A small camera hangs under a toy drone's nose and is tilted by hand from level to straight down; this is the front half of its case. From the middle of the tilt axis, camera level, two cheeks stand 26 mm apart with Ø5.2 holes on the axis, 3.1 deep, whose mouths widen to Ø6.6 for the first 1.3 mm and hold an O-ring of 5 x 1 each; they have stops in the axis's vertical plane, 4 to 8.9 up, and 2 below the axis, 3.4 to 8.9 ahead. The nose is 10.5 above and the belly 9.5 behind. A rear half closes on the vertical plane with Ø1.4 pegs, 2.6 long, at (10.8, -4.6) and (-10.8, 4.6), and a 19.2 x 14.8 bezel, carrying an 8 x 8 x 4.5 module behind it, closes the front at 11.9; 100,000 a year.

The case must turn close under the nose, so it is a drum about the tilt axis, of 9.2 mm radius. That leaves 1.3 mm to the nose at every angle. The drum is 25.6 long, 0.2 short of each cheek.

It is split on the axis, so each half carries half of both Ø5 trunnions and opens straight out of the mould. The O-rings go over the joined halves. A rectangular snout runs forward to the bezel, and the mould's core passes right through it, so no slide is needed. Walls are 1.1 mm, in ABS.

Two pegs on the drum's ends, 2.2 x 2 mm, run between the cheeks' stops. They stand just ahead of the axis plane, so they meet the upper stop when the camera is level and the lower one after 90°. Two bosses take the rear half's pegs, which line up the trunnions while the halves are cemented.

The part in build123d (millimetres):

```python
"""Camera front. Its origin is the middle of the tilt axis; it looks along +z, with +y up and +x to the drone's left."""

import functools
import math
from build123d import *

DRAFT = 0.7  # degrees, on the drum's ends, the snout and the bosses
LEAD_IN = 0.3
BARREL_R, BARREL_L = 9.2, 25.6
FACE_W = 19.2
FACE_H = 14.8
FACE_R = 2.5
SNOUT_L = 13
TRUNNION_D = 5
TRUNNION_L = 3
CASE = 1.1
CASE_PEGS = ((10.8, -4.6), (-10.8, 4.6))
SLOPE = math.tan(math.radians(DRAFT))
ON_FLOOR = (Align.CENTER, Align.CENTER, Align.MIN)


def level(z):
    return Plane.XY.offset(z)


def span(x0, x1, y0, y1, r=0, mode=Mode.ADD):
    """A rectangle from edge to edge, in the open sketch."""
    with Locations(((x0 + x1) / 2, (y0 + y1) / 2)):
        if r:
            RectangleRounded(abs(x1 - x0), abs(y1 - y0), r, mode=mode)
        else:
            Rectangle(abs(x1 - x0), abs(y1 - y0), mode=mode)


def block(x0, x1, y0, y1, z0, z1, mode=Mode.ADD):
    """A low block, without draft."""
    with Locations(((x0 + x1) / 2, (y0 + y1) / 2, (z0 + z1) / 2)):
        Box(abs(x1 - x0), abs(y1 - y0), abs(z1 - z0), mode=mode)


def boss(d, root, tip, mode=Mode.ADD):
    """A drafted boss or cored hole, of diameter d at its tip."""
    radii = (d / 2 + abs(tip - root) * SLOPE, d / 2)
    with Locations((0, 0, min(root, tip))):
        Cone(*(radii if tip > root else radii[::-1]), abs(tip - root), align=ON_FLOOR, mode=mode)


def pin(d, z0, z1, mode=Mode.ADD):
    """A straight pin or seat."""
    with Locations((0, 0, min(z0, z1))):
        Cylinder(d / 2, abs(z1 - z0), align=ON_FLOOR, mode=mode)


def seat(d, mouth, floor, lead=LEAD_IN):
    """A straight hole with a lead-in at its mouth."""
    pin(d, mouth, floor, Mode.SUBTRACT)
    radii = (d / 2 + lead, d / 2 - 0.1)
    with Locations((0, 0, mouth if floor > mouth else mouth - lead - 0.1)):
        Cone(*(radii if floor > mouth else radii[::-1]), lead + 0.1, align=ON_FLOOR, mode=Mode.SUBTRACT)


def barrel_half(way, inset=0):
    with BuildPart() as part:
        with BuildSketch(Plane.YZ):
            Circle(BARREL_R - inset)
        extrude(amount=BARREL_L, both=True)
        with BuildSketch():
            span(inset - BARREL_L / 2, BARREL_L / 2 - inset, -2 * BARREL_R, 2 * BARREL_R)
        extrude(amount=way * (BARREL_R + 1), taper=DRAFT, mode=Mode.INTERSECT)
    return part.part


def trunnions(way):
    with BuildPart() as part:
        with BuildSketch(Plane.YZ):
            Circle(TRUNNION_D / 2)
        extrude(amount=BARREL_L / 2 + TRUNNION_L, both=True)
        chamfer(part.edges().filter_by(GeomType.CIRCLE), LEAD_IN)
        split(bisect_by=Plane.XY, keep=Keep.TOP if way > 0 else Keep.BOTTOM)
    return part.part


def case_bosses(way):
    with BuildPart() as part:
        with Locations(*CASE_PEGS):
            boss(3.4, way * BARREL_R, 0)
        add(barrel_half(way, CASE / 2), mode=Mode.INTERSECT)
    return part.part


STOP_PEG_T = 2


@functools.cache
def make_camera_front():
    mouth = SNOUT_L - CASE
    with BuildPart() as case:
        add([barrel_half(1), trunnions(1)])
        for side in (-1, 1):  # pegs that run between the cheeks' stops
            block(side * (BARREL_L / 2 - 0.5), side * (BARREL_L / 2 + 2), 5.2, 7.4, 0, STOP_PEG_T)
        with BuildSketch(level(mouth)):
            RectangleRounded(FACE_W, FACE_H, FACE_R)
        extrude(amount=-mouth, taper=-DRAFT)
        add(barrel_half(1, CASE), mode=Mode.SUBTRACT)
        with BuildSketch(level(mouth)):
            RectangleRounded(FACE_W - 2 * CASE, FACE_H - 2 * CASE, FACE_R - CASE)
        extrude(amount=-mouth, taper=-DRAFT, mode=Mode.SUBTRACT)
        add(case_bosses(1))
        with Locations(*CASE_PEGS):
            seat(1.5, 0, 3, 0.2)
    return case.part


result = make_camera_front()
```
